In a carton gripper this part spreads vacuum from two fittings to eight suction cups, and carries the load. Datum: its middle.

- Below: a cup plate of 330 x 190 mm with 25 mm corners, on a rubber gasket. Cups open at x = ±43 and ±129, y = ±54.
- The inner four cups are one circuit and the outer four another. They must not leak into each other.
- G1/8 fittings with 6 mm of thread enter from above at (105, -54) for the inner circuit and (105, 54) for the outer.
- M6 screws with 18 mm washers pass down into the cup plate at (0, ±81), (±70, ±81), (±140, ±81) and (±150, 0).
- Above, through a 6.35 mm mounting plate: a stem on four M6 screws, on an 87 mm circle at 45°, and a valve unit on M5 screws at (-112, 0) and (-73, 0).
- A 60 mm circle of screw heads passes up through the middle.
- People may touch its upper rim.
- 1,500 a year.

Drilled cross-channels would need plugs, and each plug can leak. Instead both circuits are milled as open grooves in the underside, where the gasket closes them. The plate is 6061-T6, 15 mm thick.

The grooves are 6.35 mm wide and 8 mm deep. The 7 mm left above them takes the fittings' 6 mm threads. The inner groove follows y = -54, crosses at x = -58 clear of the middle, and returns along y = 54. The outer one must pass the inner cups, so it runs along y = -69. That leaves 8.6 mm of land between the grooves, 7 mm beside the inner circuit's port and 5.5 mm beside the nearest screw holes, enough for the gasket to seal.

Stem and valve unit screw straight into threads in the plate. A 63 mm bore lets the screw heads through. The upper rim is rounded to 5 mm, just as far as the screws' washers allow.

The part in OpenSCAD (millimetres):

```openscad
// Manifold. The origin is the middle of its underside, and Z points up.

$fn = 96;
eps = 0.01;

CLEAR_M6 = 6.6;
G18 = 9.73;
GRIPPER = [330, 190, 25];  // length, width, corner radius
STEM_BORE = 63;
STEM_RING = [87, 4, 6];  // pitch circle diameter, count, hole diameter
MANIFOLD_T = 15;
GALLERY_DEPTH = 8;
GALLERY_W = 6.35;
GRIPPER_EDGE = 5;
CUP_X = [-129, -43, 43, 129];
CUP_Y = 54;
GRIPPER_SCREWS = concat(
    [for (x = [-140, -70, 0, 70, 140], y = [-81, 81]) [x, y]],
    [[-150, 0], [150, 0]]
);
PORT_X = 105;
// where the outer gallery passes the inner cups, and where the inner one passes the stem
BYPASS_Y = 69;
CROSSING_X = 58;
EJECTOR_X = -100;
EJECTOR_SCREWS = [[-12, 0], [27, 0]];

PORTS = [[PORT_X, -CUP_Y], [PORT_X, CUP_Y]];
GALLERIES = [
    [PORTS[0], [-CROSSING_X, -CUP_Y], [-CROSSING_X, CUP_Y], [CUP_X[2], CUP_Y]],
    [PORTS[1], [CUP_X[3], CUP_Y], [CUP_X[3], -BYPASS_Y], [CUP_X[0], -BYPASS_Y], [CUP_X[0], CUP_Y]]
];
EJECTOR_HOLES = [for (p = EJECTOR_SCREWS) [EJECTOR_X + p[0], p[1]]];

// The places of a ring of screws; they straddle the X axis.
function ring_points(pcd, count) =
    [for (k = [0:count - 1]) let (t = (180 + 360 * k) / count) pcd / 2 * [cos(t), sin(t)]];

// Drills right through the plate.
module holes(points, d) {
    for (p = points)
        translate([p[0], p[1], -eps])
            cylinder(d = d, h = MANIFOLD_T + 2 * eps);
}

module galleries() {
    for (path = GALLERIES, i = [0:len(path) - 2])
        hull() {
            translate(path[i]) circle(d = GALLERY_W);
            translate(path[i + 1]) circle(d = GALLERY_W);
        }
}

// One corner of the plate, with its top edge rounded.
module corner() {
    r = GRIPPER[2];
    e = GRIPPER_EDGE;
    rotate_extrude()
        polygon(concat(
            [[0, 0], [r, 0]],
            [for (a = [0:5:90]) [r - e + e * cos(a), MANIFOLD_T - e + e * sin(a)]],
            [[0, MANIFOLD_T]]
        ));
}

module plate() {
    hull()
        for (x = [-1, 1], y = [-1, 1])
            translate([x * (GRIPPER[0] / 2 - GRIPPER[2]), y * (GRIPPER[1] / 2 - GRIPPER[2]), 0])
                corner();
}

difference() {
    plate();
    translate([0, 0, -eps])
        linear_extrude(height = GALLERY_DEPTH + eps)
            galleries();
    holes(GRIPPER_SCREWS, CLEAR_M6);
    holes(ring_points(STEM_RING[0], STEM_RING[1]), STEM_RING[2]);
    holes(EJECTOR_HOLES, 5);
    holes(PORTS, G18);
    holes([[0, 0]], STEM_BORE);  // for the driver that screws the stem to the tool flange
}
```
